Needed: an endless track, 600 a year, that carries an underwater crawler along a painted hull and turns its front roller from the rear one.

- Two equal wheels stand 300 mm apart; the front one adjusts by 1.2 mm each way.
- Each has 17 notches on a seat of 51.6 mm radius, 7.4 mm wide at the floor and 2.8 mm deep.
- Across the width, from the inner guide face: outer guide face at 29 mm, notches from 12 to 29 mm. A drive belt passes below from 1.5 to 11.5 mm, and a fixed skid may touch the band's inside from 0.5 to 10.5 mm.
- The brushes beside it reach 63 mm radius. The track should bear on the hull just below that.
- It must pass 12 N to the front wheel without skipping.
- It must grip wet paint without scratching it, and go on by hand.

Grip, no scratches and fitting by hand all point to plain rubber without cord: natural rubber of 80 Shore, compression-moulded as a closed loop round a core.

The band is 27.5 mm wide and 5 mm thick. On the wheels its middle lies at 54.1 mm radius, where 17 notches are 20 mm apart. The fitted length is 600 + 340 = 940 mm, exactly 47 pitches, so there are 47 teeth inside and 47 lugs outside.

It is moulded short and stretched on by 1.4 %. Each run then pulls about 18 N, so the track can pass 36 N before one run goes slack, three times the need.

The teeth are 2.3 mm high and 4.8 mm wide at the tip. They have 2.6 mm of play in a notch, because the band stretches under load. They cover only the outer 15.5 mm of the width, which leaves the inside smooth over belt and skid.

The lugs stand 6.2 mm above the band and put the tread at 62.8 mm radius.

The model, in CadQuery:

```python
"""Track. 80 Shore, drawn at its free size: the wheels stretch it by 1.4 % to its pitch, and to 18 N in each run. It passes on 36 N before a run goes slack.

The origin lies on the rear wheel's axis, at the band's inner edge, 1 mm out from the inner guide face; z points outward. TRACK_X and SEAT_X count from the crawler's middle, where that face is at 157.
"""

import math
import cadquery as cq

ROLLER_Y = 150
SEAT_X = 169
TRACK_X, TRACK_WIDTH, TRACK_BAND, TRACK_PITCH, WHEEL_NOTCHES = 158, 27.5, 5, 20, 17  # fitted track and wheels share this pitch in the middle of the band, about which it bends
LUGS, TRACK_PITCH_R = WHEEL_NOTCHES + 4 * ROLLER_Y // TRACK_PITCH, WHEEL_NOTCHES * TRACK_PITCH / 2 / math.pi
TRACK_FREE_R = TRACK_PITCH_R - 2
TOOTH_HEIGHT = 2.3
TOOTH_TIP = 4.8
TREAD_R = 62.8  # over the lugs of a fitted track


def loop(radius, span):
    """The solid that a band encloses round two wheels of this radius."""
    return cq.Workplane("XY", origin=(span / 2, 0, 0)).slot2D(span + 2 * radius, 2 * radius).extrude(TRACK_WIDTH)


def along_loop(radius, span, count):
    """Even places round that band, x pointing outward; the first lies at the back of the first wheel."""
    back = math.pi / 2 * radius
    half, places = 2 * back + span, []
    for k in range(count):
        s = (2 * half * k / count + half) % (2 * half) - half
        way, s = math.copysign(1, s), abs(s)
        run = min(max(s - back, 0), span)
        angle = math.pi + (s - run) / radius
        x, y = run + radius * math.cos(angle), radius * math.sin(angle)
        places.append(cq.Location((x, way * y, 0), (0, 0, 1), way * math.degrees(angle)))
    return places


half, tread = TRACK_BAND / 2, TREAD_R - TRACK_PITCH_R
places = along_loop(TRACK_FREE_R, 2 * ROLLER_Y, 2 * LUGS)[1::2]

# cross lugs
lug = [(half - 1, -5), (tread, -3), (tread, 3), (half - 1, 5), (half - 1, -5)]
lugs = cq.Workplane("XY").placeSketch(cq.Sketch().push(places).polygon(lug)).extrude(TRACK_WIDTH)

# teeth for the wheels' notches
tooth = [
    (-half - TOOTH_HEIGHT, -TOOTH_TIP / 2),
    (1 - half, -3.6),
    (1 - half, 3.6),
    (-half - TOOTH_HEIGHT, TOOTH_TIP / 2),
    (-half - TOOTH_HEIGHT, -TOOTH_TIP / 2),
]
teeth = (
    cq.Workplane("XY", origin=(0, 0, TRACK_WIDTH))
    .placeSketch(cq.Sketch().push(places).polygon(tooth))
    .extrude(SEAT_X + 1 - TRACK_X - TRACK_WIDTH)
)

result = (
    loop(TRACK_FREE_R + half, 2 * ROLLER_Y)
    .union(lugs)
    .cut(loop(TRACK_FREE_R - half, 2 * ROLLER_Y))
    .union(teeth)
)
```
